Two inductive switches tell a robot when its lifting deck is at the bottom and at the top, by looking at flanges that travel with a screw jack. Their sensing faces must stand 42 mm from the jack's axis, level, at 37 and 117 mm above a 3 mm sheet tray, and each needs a few millimetres of height adjustment. The switches are M12 x 1, 50 mm long with 44 of thread, and weigh 33 g each with their nuts. The tray is free from 60 to 106 mm from the jack's axis, where a brake chopper's flange begins, and has two M5 clinch nuts 89 mm from that axis, 28 mm apart. With the deck at the bottom, one of its beams lies 140 mm above the tray. Sills shake everything with up to 10 g. One goes into each of 200 robots a year.

A bent L does this: an upright 67 mm from the jack's axis, which grips both switches about the middle of their thread, and a foot that points away from the moving flanges. It is laser-cut from 4 mm S235 and bent once.

The switches sit in upright slots, 20 x 12.5 mm, so each can be shifted 4 mm up or down. The nuts set the distance to the flange.

Stiffness matters, since shaking would blur the switching point. The upright is 46 mm wide. At 10 g the upper switch pulls with 3.2 N and the upright's own 0.18 kg with 18 N, which together bend it by some 0.12 mm at that switch. The foot bends too, between its screws and the upright, and adds some 0.06 mm there. Two 5.5 mm holes in the foot, 28 mm apart, hold it against twisting. Zinc plating keeps rust off.

CAD program (build123d, mm):

```python
"""Switch bracket. x runs away from the jack, from the upright's face 67 mm from the jack's axis; z is the height above the floor, with the tray's top at 135."""

from functools import cache
from build123d import *

GIRDER_TOP = 132
FRAME_T = 4
TRAY_T = 3
TRAY_TOP = GIRDER_TOP + TRAY_T
STROKE = 60
NUT_TOP = 182
NUT_FLANGE_T = 12
SWITCH_EARLY = 2
SWITCH_D = 12
SWITCH_FOOT_SCREWS = [(22, y) for y in (-14, 14)]
CLEAR = {3: 3.4, 4: 4.5, 5: 5.5, 6: 6.6, 8: 9, 10: 11}  # ISO 273
HIGH = (Align.CENTER, Align.CENTER, Align.MAX)
CUT = Mode.SUBTRACT
WAYS = {"+x": (1, 0, 0), "-x": (-1, 0, 0), "+y": (0, 1, 0), "-y": (0, -1, 0), "+z": (0, 0, 1), "-z": (0, 0, -1)}


def at(x, y, z, way="+z"):
    """A place whose z axis points that way: out of a hole, toward a screw's head."""
    return Location(Plane((x, y, z), x_dir=(0, 1, 0) if "x" in way else (1, 0, 0), z_dir=WAYS[way]))


def on(points, z, way="+z"):
    return [at(x, y, z, way) for x, y in points]


def bore(places, d, depth):
    with Locations(*places):
        Cylinder(d / 2, depth, align=HIGH, mode=CUT)


def folded(plane, path, t, r):
    """The section of sheet t thick that lies to the left of a path, bent at its corners with inside radius r."""
    points = [Vector(p) for p in path]
    ways = [(b - a).normalized() for a, b in zip(points, points[1:])]
    lefts = [Vector(-w.Y, w.X) for w in ways]
    other = [p + (a + b) * t / (1 + a.dot(b)) for p, a, b in zip(points, [lefts[0], *lefts], [*lefts, lefts[-1]])]
    with BuildSketch(plane) as section:
        Polygon(*points, *reversed(other), align=None)
        for p, q, a, b in zip(points[1:], other[1:], ways, ways[1:]):
            outside, inside = (p, q) if a.cross(b).Z > 0 else (q, p)
            fillet(section.vertices().sort_by_distance(outside)[0], r + t)
            fillet(section.vertices().sort_by_distance(inside)[0], r)
    return section.sketch.faces()[0]


SWITCH_HEIGHTS = (NUT_TOP - NUT_FLANGE_T + SWITCH_EARLY, NUT_TOP + NUT_FLANGE_T + STROKE - SWITCH_EARLY)


@cache
def make_switch_bracket():
    with BuildPart() as bracket:
        extrude(folded(Plane.XZ, [(0, SWITCH_HEIGHTS[1] + 16), (0, TRAY_TOP), (34, TRAY_TOP)], FRAME_T, FRAME_T), 23, both=True)
        with BuildSketch(Plane.YZ):
            with Locations(*[(0, z) for z in SWITCH_HEIGHTS]):
                SlotOverall(20, SWITCH_D + 0.5, rotation=90)
        extrude(amount=FRAME_T, mode=CUT)
        bore(on(SWITCH_FOOT_SCREWS, TRAY_TOP + FRAME_T), CLEAR[5], FRAME_T)
    return bracket.part


result = make_switch_bracket()
```
